Eighteen of these stand in a circle of 55 mm radius, 18° apart within each phase, under the insulating disc of a transformer's tap switch, and each joins one winding lead to a sprung copper ring that bridges two neighbours. The disc is 4.5 mm thick and offers each a 6.2 mm hole and, in its underside, a pocket 10.9 mm square and 2.5 mm deep; the ring, 28 mm across, presses sideways with about 11 N from 1 to 13 mm below the disc, its axis 19 mm from the contact's. The lead's lug, 1.5 mm thick with a 6.4 mm eye, has to lie between 16 and 20 mm below the disc and is tightened with 3 N m; the current is 8.8 A, and some 220 A for 2 s in a short circuit, the oil reaches 100 °C, and 27,000 are needed a year.

At 27,000 a year, a small round piece with a stud at each end is best cold headed, from brass, with hardly any waste. It is then silver plated for the ring.

The body is 10 mm thick, since the ring's radius of 14 mm leaves 19 − 14 = 5 mm to the contact's axis. It is 17 mm long: the ring touches it over its full 12 mm, and the lug lies at 17 to 18.5 mm, inside its allowed space.

A neck 10.5 mm square and 2.5 mm high fills the disc's pocket. Without it, 3 N m on the lug's nut would spin the round body.

Both studs are M6. The upper one is 15 mm long from the neck's foot, enough for neck, disc, washers and nut; the lower one has 12 mm for lug, washers and nut. Current hardly matters: a thread core of 17.9 mm² carries 8.8 / 17.9 = 0.5 A/mm², and 220 / 17.9 = 12 A/mm² in a short.

The part in CadQuery (millimetres):

```python
"""Fixed contact. Its studs are M6. The upper one, at 1.5 N m, only holds the square neck in its pocket; the lower one takes the lug of a tap lead, at 3 N m."""

import cadquery as cq

SQUARE_W = 10.5
SQUARE_H = 2.5
CONTACT_D = 10
CONTACT_L = 17
CONTACT_STUD_L = 15
LUG_STUD_L = 12


def contact_body():
    """A fixed contact's half section, from its lower shoulder to its square neck."""
    r = CONTACT_D / 2
    return [(r - 0.3, -CONTACT_L), (r, 0.3 - CONTACT_L), (r, 0)]


end = -CONTACT_L - LUG_STUD_L
neck = cq.Workplane("XY").box(SQUARE_W, SQUARE_W, SQUARE_H, centered=(True, True, False))

result = (
    cq.Workplane("XZ")
    .polyline([
        (0, end), (2.4, end), (3, end + 0.6), (3, -CONTACT_L),
        *contact_body(),
        (3, 0), (3, CONTACT_STUD_L - 0.6), (2.4, CONTACT_STUD_L), (0, CONTACT_STUD_L),
    ])
    .close()
    .revolve(360, (0, 0, 0), (0, 1, 0))
    .union(neck)
)
```
